The back of a machine cabinet has to be closed, yet warm air from the controls must get out there.

Seen from outside, measured from the middle of the opening:
- Opening in the profile frame: 1,020 × 424 mm.
- Four fixing blocks with M5 threads, at ±496 mm across and ±203 mm up.
- A partition inside stands 23 mm right of the middle. The air arrives to the right of it.
- An 80 mm fan drives the air: at least 4,000 mm² open, no gap wider than 6 mm.
- One person takes the panel off for service.
- It covers mains wiring, so it must conduct to an earth wire, which ends on an M4 stud on the inside, 440 mm left of the middle and 80 mm up. Dry indoor air, painted to match the cabinet.

A flat sheet is enough: the frame gives the stiffness, and nothing leans on the panel. I take 1.5 mm DC01 steel, laser-cut, with the earth stud welded on before powder coating. It weighs about 5 kg, so one person can handle it. The stud is masked during coating, as powder on it would insulate the earth wire.

The sheet is 1,018 × 422 mm, which leaves 1 mm all round in the opening. The four holes are 5.5 mm, so M5 screws still find their blocks when the frame is slightly out of square.

The outlet is a field of 16 slots, each 60 × 5 mm, about 4,700 mm² in all. It sits 65 to 195 mm right of the middle, on the side where the air arrives, and in the upper half, since warm air collects there. As slots are cut in the same pass, they cost no extra part such as a grille.

CAD program (OpenSCAD, mm):

```openscad
// Rear panel.

$fn = 96;

CLEARANCE = 5.5;  // M5
CELL = 40;
WIDTH = 1100;
TABLE_Z = 670;
TABLE_T = 6;
BASE_Z = 120;
FRAME_Z = TABLE_Z - TABLE_T;
LONG_L = WIDTH - 2 * CELL;
BAY_Z = [BASE_Z + CELL, FRAME_Z - 2 * CELL];
BAY_H = BAY_Z[1] - BAY_Z[0];
PANEL_T = 1.5;
PANEL_GAP = 1;
PANEL_INSET = [14, 9];
PANEL_R = 2;

SLOT = [60, 5];
SLOT_PITCH = [70, 12];
SLOT_COUNT = [2, 8];

// A rectangle centred on the origin, with rounded corners.
module rounded(size, radius) {
    offset(r = radius)
        square([size[0] - 2 * radius, size[1] - 2 * radius], center = true);
}

// A slot along x, centred on the origin; size is overall.
module slot(size) {
    hull()
        for (side = [-1, 1])
            translate([side * (size[0] - size[1]) / 2, 0])
                circle(d = size[1]);
}

// A rectangular pattern centred on the origin.
module grid(pitch, count) {
    for (i = [0 : count[0] - 1], j = [0 : count[1] - 1])
        translate([(i - (count[0] - 1) / 2) * pitch[0],
                   (j - (count[1] - 1) / 2) * pitch[1]])
            children();
}

module panel_holes(bay) {
    grid([bay - 2 * PANEL_INSET[0], BAY_H - 2 * PANEL_INSET[1]], [2, 2])
        circle(d = CLEARANCE);
}

module panel(bay) {
    difference() {
        rounded([bay - 2 * PANEL_GAP, BAY_H - 2 * PANEL_GAP], PANEL_R);
        panel_holes(bay);
    }
}

linear_extrude(PANEL_T)
    difference() {
        panel(LONG_L);
        // air outlet
        translate([130, 100])
            grid(SLOT_PITCH, SLOT_COUNT)
                slot(SLOT);
    }
```
